Where a 0.1 mm steel dust band comes down behind the moving table of a slide, something must press it flat onto its magnet strips again, at up to 2 m/s and with a few newtons. With heights from the flat band's top and distances from the table's end face, the band's top curves in at 29.9 mm radius and lies flat from 22 mm on. The part sits in a cap 25 mm long, which is screwed to the table's face: its side grooves reach 43.3 mm from the middle and are free from 1.8 to 3.6 mm high along their whole length, the passage between them is 82 mm wide, and the 2 mm nose wall has a window 77 mm wide, up to 7.7 mm high, that must be filled against dust. The yearly need is 4,000.

The part slides on steel all its life and has a curved sole, which suits moulded acetal; 4,000 a year carry a small mould.

The sole is 76.6 mm wide and follows the band's own curve of 29.9 mm, so it guides the band down without a kink and touches it flat at 22 mm. Its outer end rises 0.6 mm over the last 2 mm, so that it rides onto the band when the table runs the other way.

A flange 1.6 mm thick reaches 43.1 mm each side into the cap's grooves. Two narrow arms carry it back to 0.1 mm from the table's face, and its front stands 0.1 mm from the nose wall. The holder is therefore trapped when the cap is screwed on and needs no screws of its own.

An upright strip, 2 mm thick, rises to 7.5 mm and fills the window.

The model, in CadQuery:

```python
"""Band holder.

x runs outward from the table's end face, y across from the middle, z up from the slide's mounting face; the flat band's top lies at z = 45.1.
"""

import math
import cadquery as cq

BAND_Z = 45
TABLE_L = 110
WING_Z = 45.7
TROUGH = 41.5  # half the band's passage
CAP_L = 25
NOSE_HALF_W = 38.5
WINDOW_Z = 53
CAP_WALL = 2
MOULD_PLAY = 0.2
ARM_Z, ARM_W = (47, 48.6), 1.6  # the holder's arms
BAND_T = 0.1
BAND_R = 30
HUMP_X = 77

nose, back, heel = NOSE_HALF_W - MOULD_PLAY, CAP_L - CAP_WALL - MOULD_PLAY / 2, HUMP_X - TABLE_L / 2
sole, r = BAND_Z + BAND_T, BAND_R - BAND_T
tail = heel - math.sqrt(r**2 - (r - (ARM_Z[0] - sole)) ** 2)

half = [(CAP_L, nose), (back, nose), (back, TROUGH + ARM_W), (MOULD_PLAY / 2, TROUGH + ARM_W), (MOULD_PLAY / 2, TROUGH), (tail, TROUGH)]
arms = (
    cq.Workplane("XY", origin=(0, 0, ARM_Z[0]))
    .polyline([(x, -y) for x, y in reversed(half)] + half)
    .close()
    .extrude(ARM_Z[1] - ARM_Z[0])
)

# the sole that lays the band down
presser = (
    cq.Workplane("XZ")
    .moveTo(tail, ARM_Z[0])
    .lineTo(CAP_L, ARM_Z[0])
    .lineTo(CAP_L, WING_Z)
    .lineTo(heel + 1, sole)
    .lineTo(heel, sole)
    .tangentArcPoint((tail, ARM_Z[0]), relative=False)
    .close()
    .extrude(nose, both=True)
)

# the strip that fills the cap's window
strip = (
    cq.Workplane("XY", origin=(CAP_L - CAP_WALL / 2, 0, ARM_Z[1]))
    .rect(CAP_WALL, 2 * nose)
    .extrude(WINDOW_Z - 2 * MOULD_PLAY - ARM_Z[1], taper=1)
)

result = arms.union(presser).union(strip)
```
